Design the end bearing for a 6 mm steel shaft that turns the discs in a vibraphone's row of resonator tubes. It closes the end of the row between two aluminium strips, 60 mm apart inside, 30 mm high and 2 mm thick, each with a 3.8 mm hole on its centre line. The shaft's axis is midway between the strips and 11 mm above that line; the bars begin 40 mm above it. Two 12 mm collars on the shaft run against the bearing's faces and locate the shaft lengthwise. It carries a few newtons at up to 160 rpm, must run silently without oil, and 600 are needed a year.

At 160 rpm a 6 mm shaft rubs at only 50 mm/s under a few newtons, so a plain hole in acetal is enough. It is quiet and needs no oil, where a ball bearing would add cost and could rattle.

The block is 60 mm wide to fill the space between the strips, so it also spaces them. It is 36 mm high, which leaves about 4 mm of plastic over the bore and stays well below the bars. The bore is drilled 5.8 mm and reamed to 6.1 mm, for 0.1 mm of play.

A 2.7 mm hole, 13 mm deep, enters each side on the strips' centre line for a 3.5 mm tapping screw. The 10 mm thickness leaves over 3 mm of plastic on each side of that screw and gives the collars flat faces to run on. Cutting from bar and drilling needs no mould at this volume.

CAD program (CadQuery, mm):

```python
"""Low bearing."""

import cadquery as cq

REAR, FRONT = 1, -1  # the block's two screwed sides, toward +Y and -Y
ROWS = (REAR, FRONT)
WIDTHS = [57] * 5 + [51] * 3 + [45] * 7 + [39] * 7
TUBE_OVER = 3
STRIP_Z = 797
SHAFT_Z = 808
BEARING_T = 10
BEARING_H = 36
BEARING_BORE = 6.1
TUBE_SIZES = sorted({width + TUBE_OVER for width in WIDTHS}, reverse=True)

bearing_width = TUBE_SIZES[0]

bore = (
    cq.Workplane("YZ")
    .center(0, SHAFT_Z - STRIP_Z)
    .circle(BEARING_BORE / 2)
    .extrude(BEARING_T, both=True)
)
bearing = cq.Workplane("XY").box(BEARING_T, bearing_width, BEARING_H).cut(bore)

for way in ROWS:
    screw_hole = (
        cq.Workplane("XZ", origin=(0, way * bearing_width / 2, 0))
        .circle(2.7 / 2)
        .extrude(way * 13)
    )
    bearing = bearing.cut(screw_hole)

result = bearing
```
